Wet grass on a 35 % slope is where this tyre has to grip, on a driven wheel of an 8.5 kg robotic mower that runs at 0.3 m/s. It covers a glass-filled polypropylene rim 35 mm wide, whose radius is 88 mm at the edges and 88.5 mm in the middle, and passes up to 4.5 Nm from it; a wheel arch above can come as close as 101 mm to the axle. The tyre stays outdoors all season, and 60,000 are made a year.

A thermoplastic elastomer can be shot straight onto the polypropylene rim and bonds to it, so 4.5 Nm passes without glue or a separate fitting step. The rim's 0.5 mm crown also keeps the tyre from walking off sideways.

The base is 3 mm thick. Lugs rise from it to a 100 mm radius, about 9 mm high, to bite through grass into the soil, and 1 mm remains to the arch. They taper from about 7 mm at the foot to 3.2 mm at the tip, so that mud falls out.

There are two rows of 22 lugs, set off by half a pitch. In line, the axle would sink 0.8 mm between lugs on hard ground; staggered, it sinks under 0.2 mm.

The mould parts between the rows, and each row is drafted toward its own side. The row on the wheel's outer side has bevelled corners.

The part in build123d (millimetres):

```python
"""Tyre. Two rows of lugs, set off by half a pitch."""

from build123d import *

SUB = Mode.SUBTRACT
TYRE_R, TREAD_R, RIM_R = 100, 91, 88
WHEEL_IN, WHEEL_OUT = 133, 168
LUGS = 22


def draw(sketch, root, tip, draft=0.5, mode=Mode.ADD):
    """Extrudes a plan sketch from the height root to the height tip, narrowing by its draft."""
    faces = [face if (face.normal_at().Z > 0) == (tip > root) else -face for face in sketch.moved(Pos(0, 0, root)).faces()]
    add([Solid.extrude_taper(face, (0, 0, tip - root), draft) if draft else Solid.extrude(face, (0, 0, tip - root)) for face in faces], mode=mode)


def turn(profile, mode=Mode.ADD):
    """Revolves (radius, z) corners about the z axis."""
    with BuildSketch(Plane.XZ) as section:
        with BuildLine():
            Polyline(*profile, close=True)
        make_face()
    revolve(section.sketch, Axis.Z, mode=mode)


wide = WHEEL_OUT - WHEEL_IN
with BuildPart() as tyre:
    turn([(RIM_R, 0), (TREAD_R, 0), (TREAD_R + 0.5, wide / 2), (TREAD_R, wide), (RIM_R, wide), (RIM_R + 0.5, wide / 2)])
    for start, end in ((0, wide), (180 / LUGS, 0)):
        with BuildSketch(mode=Mode.PRIVATE) as lugs:
            with PolarLocations(0, LUGS, start):
                Polygon((TREAD_R - 1.5, -4), (TYRE_R, -1.6), (TYRE_R, 1.6), (TREAD_R - 1.5, 4), align=None)
        draw(lugs.sketch, wide / 2, end, 1)
    turn([(TYRE_R - 3.5, wide), (TYRE_R + 1, wide - 4), (TYRE_R + 1, wide)], SUB)

result = tyre.part
```
